A PVC bait bottle, 88.9 mm across, hangs lengthwise under an aluminium channel, on two of these. Heights are from the bottle's axis, lengths from its middle.

The channel opens downward. It is 44.8 mm wide inside, its web's inner face is at 107.6 mm and its lower edges are at 59.8 mm. An M6 bolt crosses both flanges at height 85.4 and length 141.5. A steel band clamp, 12 mm wide on a 20 mm rubber liner, goes round bottle and part together at length 165; it has to pass below the channel's edges, and it adds 2.2 mm in all.

Full of bait and water, the bottle weighs about 3.5 kg. With 10 g for rough handling each mount sees 170 N. It mustn't scratch or dent the bottle. Always in the sea, twelve a year.

The part has two jobs side by side: a block that fills the channel, and a toe that the band can get round.

The block is 44.4 mm wide, 0.2 mm clear of each flange, and 25 mm long. It stands up to the web at 107.6 mm, so it can't tip on its single bolt. The 6.6 mm cross hole lies in the middle of its length.

The toe runs 22 mm farther out, enough for the 20 mm liner. Its top is at 50 mm, which leaves 9.8 mm under the channel's edges for the band. A cove of 44.45 mm radius runs under both, so the bottle is bedded along 47 mm.

Above the cove the toe is only 5.5 mm thick at its middle. Taking that right across, 170 N at 11 mm gives about 8 MPa, which PVC carries.

PVC also doesn't corrode and is no harder than the bottle. For twelve a year I mill it from plate.

The part in build123d (millimetres):

```python
"""Bottle mount. Stands in the channel; a band clamp over its toe, at z = 0, draws the bottle into its cove."""

from typing import NamedTuple
from build123d import *

CAGE_WIDTH, CAGE_DEPTH, CAGE_HEIGHT = 1219, 559, 457
PIPE_D = 42.4
HALF_X, HALF_Y, HALF_Z = ((size - PIPE_D) / 2 for size in (CAGE_WIDTH, CAGE_DEPTH, CAGE_HEIGHT))
PORT = 11.11
PAD_T = 9.5
INNER_W = 44.45
INNER_TOP = HALF_Z - PIPE_D / 2 - PAD_T
ARM_Z = INNER_TOP - INNER_W / 2
BOTTLE_D = 88.9
BOTTLE_Z = 69
BOTTLE_CLAMP = 165
MOUNT_W, MOUNT_T, MOUNT_TOE, MOUNT_TOE_TOP = 44.4, 25, 22, 50  # bottle mount
MOUNT_BOLT = BOTTLE_CLAMP - MOUNT_TOE / 2 - MOUNT_T / 2
TAP_DRILL = {2: 1.6, 3: 2.5, 4: 3.3, 5: 4.2, 6: 5, 8: 6.8, PORT: 9.9}
CLEARANCE = {3: 3.4, 4: 4.5, 5: 5.5, 6: 6.6, 8: 9, 10: 11}
X = Vector(1, 0, 0)
Z = Vector(0, 0, 1)
UP = (Align.CENTER, Align.CENTER, Align.MIN)


def frame(origin, z=Z, x=None):
    return Plane(origin, x_dir=x, z_dir=z).location


class Bore(NamedTuple):
    """A drilled hole, from its mouth along a direction; d is the thread's size if it is tapped."""

    at: Vector
    along: Vector
    d: float
    depth: float
    thread: float = 0
    sink: float = 0
    reamed: bool = False

    @property
    def drill(self):
        return TAP_DRILL[self.d] if self.thread else self.d

    @property
    def seat(self):
        """The place of what goes into it."""
        return frame(self.at, -self.along)


def plain(at, along, d, depth, **more):
    return Bore(Vector(at), along, d, depth, **more)


def drill(holes):
    for hole in holes:
        with Locations(frame(hole.at, hole.along)):
            Cylinder(hole.drill / 2, hole.depth, align=UP, mode=Mode.SUBTRACT)
            if hole.thread:
                Cylinder(hole.d / 2, hole.thread, align=UP, mode=Mode.SUBTRACT)
            if hole.sink:
                Cone(hole.sink / 2, 1, hole.sink / 2 - 1, align=UP, mode=Mode.SUBTRACT)


MOUNT_TOP = INNER_TOP - BOTTLE_Z
MOUNT_HOLES = [plain((-MOUNT_W / 2, ARM_Z - BOTTLE_Z, MOUNT_BOLT - BOTTLE_CLAMP), X, CLEARANCE[6], MOUNT_W)]

with BuildPart() as part:
    with BuildSketch(Plane.XY.offset(MOUNT_TOE / 2)):
        Rectangle(MOUNT_W, MOUNT_TOP, align=(Align.CENTER, Align.MIN))
        Circle(BOTTLE_D / 2, mode=Mode.SUBTRACT)
    extrude(amount=-MOUNT_TOE - MOUNT_T)
    with Locations((0, MOUNT_TOE_TOP, 0)):
        Box(MOUNT_W, MOUNT_TOP, MOUNT_TOE, align=(Align.CENTER, Align.MIN, Align.CENTER), mode=Mode.SUBTRACT)
    drill(MOUNT_HOLES)

result = part.part
```
